A mains suction motor hangs in the middle of a dust-collecting dock. Enclose it, carry it, and lead its exhaust out at the back. In mm, from the motor's axis; z from the floor.

- Motor: 100 across at the top, base at z 66, 1.2 kg. It stands on a rubber foot 36 across, 2.8 thick under the motor. A rubber ring above, 106.6 across, must seal in the case from z 158.
- Four 2.9 screws from below into bosses ending at z 164, radius 62, at ±60 and ±105 degrees from the front.
- Rear wall 94.6 behind, with vents at 34.5 to each side, z 84 to 130.
- A pipe, 32 across, rises 74 behind.
- Foam filters, 27.4 by 50.4 by 8, one per vent, pushed in by hand.
- Two leads, 2.3 thick, enter from below, 41 to the left.
- Warm air, mains voltage: flame class V0.
- 60,000 a year.

Exhaust may leave only at the back, so the case is a closed cup with two ducts. It is injection moulded in PP V0, as a fault in the motor must not spread fire.

The cup is 112 mm across and 104 mm high, with 3.2 mm walls. Its bore of 105.6 mm squeezes the sealing ring by 0.5 mm on each side. A low ring on the floor centres the rubber foot, and a slot 2.5 mm wide fits closely round the leads. Four ears take the screws.

The pipe stands in the way of a single rear duct, so there are two, one on each side, with 3.7 mm to spare. Together they offer about 21 cm². They end 0.8 mm short of the rear wall. Each mouth is stepped to 26.6 by 49.6 mm and 8 mm deep, so a filter is pushed in flush, grips by its 0.8 mm oversize, and the wall keeps it there. Both ducts taper the same way, so one slide forms them.

The model, in build123d:

```python
"""Motor case. A closed cup: the motor's air leaves only by two ducts, through filters, to the vents in the rear wall.

x points forward from the dock's centre, so the motor's axis stands at x = 10; y points left, and z up from the floor.
"""

import math
from build123d import *

WALL = 2
DRAFT = 0.6  # degrees
CLEAR = 3.2
DOCK = (177, 215)
DOCK_WALL = 3.2
SEAM_Z = 174
VAC_X = 10
CASE_D = 112
CASE_Z = (60, 164)
CASE_SCREW_R = 62
VENT_DUCT, VENT_DUCT_AT, VENT_DUCT_WALL, VENT_GAP, LEAD_Y = (31, 54), (34.5, 107), 2.2, 0.8, 41
VENT_FILTER, VENT_FILTER_T = (26.6, 49.6), 8


def polar(r, angle, about=(0, 0)):
    return about[0] + r * math.cos(math.radians(angle)), about[1] + r * math.sin(math.radians(angle))


def bearing(a, b):
    return math.degrees(math.atan2(b[1] - a[1], b[0] - a[0]))


def lean(height, draft=DRAFT):
    return height * math.tan(math.radians(draft))


def disc(d, at=(0, 0)):
    with BuildSketch() as sketch:
        with Locations(at):
            Circle(d / 2)
    return sketch.face()


def discs(d, points):
    return [disc(d, at) for at in points]


def poly(points, r=0):
    turn = sum(a[0] * b[1] - a[1] * b[0] for a, b in zip(points, [*points[1:], points[0]]))
    with BuildSketch() as sketch:
        Polygon(*(points if turn > 0 else points[::-1]), align=None)
        if r:
            fillet(sketch.vertices(), r)
    return sketch.face()


def rect(x0, x1, y0, y1, r=0):
    return poly([(x0, y0), (x1, y0), (x1, y1), (x0, y1)], r)


def plate(length, width, at=(0, 0), r=0):
    return rect(at[0] - length / 2, at[0] + length / 2, at[1] - width / 2, at[1] + width / 2, r)


def belt(*wheels):
    """The outline of a belt round wheels (centre, radius), listed anticlockwise."""
    after = [*wheels[1:], wheels[0]]
    ways = [bearing(a, b) - math.degrees(math.acos((r - s) / math.dist(a, b))) for (a, r), (b, s) in zip(wheels, after)]
    with BuildSketch() as sketch:
        with BuildLine():
            for (a, r), (b, s), way, last in zip(wheels, after, ways, [ways[-1], *ways]):
                ThreePointArc(polar(r, last, a), polar(r, last + (way - last) % 360 / 2, a), polar(r, way, a))
                Line(polar(r, way, a), polar(s, way, b))
        make_face()
    return sketch.face()


def slot(a, b, width):
    return belt((a, width / 2), (b, width / 2))


def merged(*faces, less=(), within=None):
    with BuildSketch() as sketch:
        add(faces)
        if within:
            add(within, mode=Mode.INTERSECT)
        if less:
            add(less, mode=Mode.SUBTRACT)
    return sketch.face()


def drafted(face, z0, z1, draft=DRAFT, on=Plane.XY):
    """The outline, at its size on z0, drawn to z1 and narrowing by the draft."""
    solid = Solid.extrude(Pos(Z=z0) * face, (0, 0, z1 - z0))
    if draft:
        sides = [f for f in solid.faces() if abs(f.normal_at().Z) < 0.01]
        solid = solid.draft(sides, Plane((0, 0, z0), z_dir=(0, 0, z1 - z0)), draft)
    return on.location * solid


def pad(faces, z0, z1, draft=DRAFT, on=Plane.XY, mode=Mode.ADD):
    add([drafted(f, z0, z1, draft, on) for f in (faces if isinstance(faces, list) else [faces])], mode=mode)


def pocket(faces, z0, z1, draft=DRAFT, on=Plane.XY):
    pad(faces, z0, z1, draft, on, Mode.SUBTRACT)


def holes(d, points, z0, z1, on=Plane.XY):
    pocket(discs(d, points), z0, z1, 0, on)


FRONT = Plane.YZ  # sketch in y and z, drawn along +x
CASE_SCREWS = [polar(CASE_SCREW_R, a, (VAC_X, 0)) for a in (60, 105, -105, -60)]
REAR_X = -DOCK[0] / 2
VENT_X = REAR_X + lean(SEAM_Z - VENT_DUCT_AT[1]) + DOCK_WALL  # the rear wall's inner face, behind the ducts
VENT_MOUTH_X = VENT_X + VENT_GAP


def case_body(less=0):
    return drafted(disc(CASE_D - 2 * less, (VAC_X, 0)), CASE_Z[1], CASE_Z[0] + less)


def vent_ducts():
    y, z = VENT_DUCT_AT
    return [drafted(plate(*VENT_DUCT, (s * y, z), 4), 0, VENT_MOUTH_X, on=FRONT) for s in (1, -1)]


def vent_bores():
    """The room in each exhaust duct, with a step for the filter at its mouth."""
    (width, height), (y, z), wall = VENT_DUCT, VENT_DUCT_AT, VENT_DUCT_WALL + lean(-VENT_MOUTH_X)
    return [drafted(plate(width - 2 * wall, height - 2 * wall, (s * y, z), 1), VENT_MOUTH_X, 0, on=FRONT) + drafted(plate(*VENT_FILTER, (s * y, z), 2), VENT_MOUTH_X, VENT_MOUTH_X + VENT_FILTER_T, on=FRONT) for s in (1, -1)]


low, top = CASE_Z
at = (VAC_X, 0)
with BuildPart() as case:
    add([case_body(), *vent_ducts()])
    pad([slot(p, at, 9) for p in CASE_SCREWS], top, top - WALL, 0)
    add([case_body(DOCK_WALL), *vent_bores()], mode=Mode.SUBTRACT)
    pad(merged(disc(39.6, at), less=[disc(36, at)]), low + DOCK_WALL, low + DOCK_WALL + 3, 0)
    pocket(slot((VAC_X - 0.8, LEAD_Y - 0.8), (VAC_X + 0.8, LEAD_Y + 0.8), 2.5), low, low + DOCK_WALL, 0)  # close round the motor's two leads
    holes(CLEAR, CASE_SCREWS, top - WALL, top)

result = case.part
```
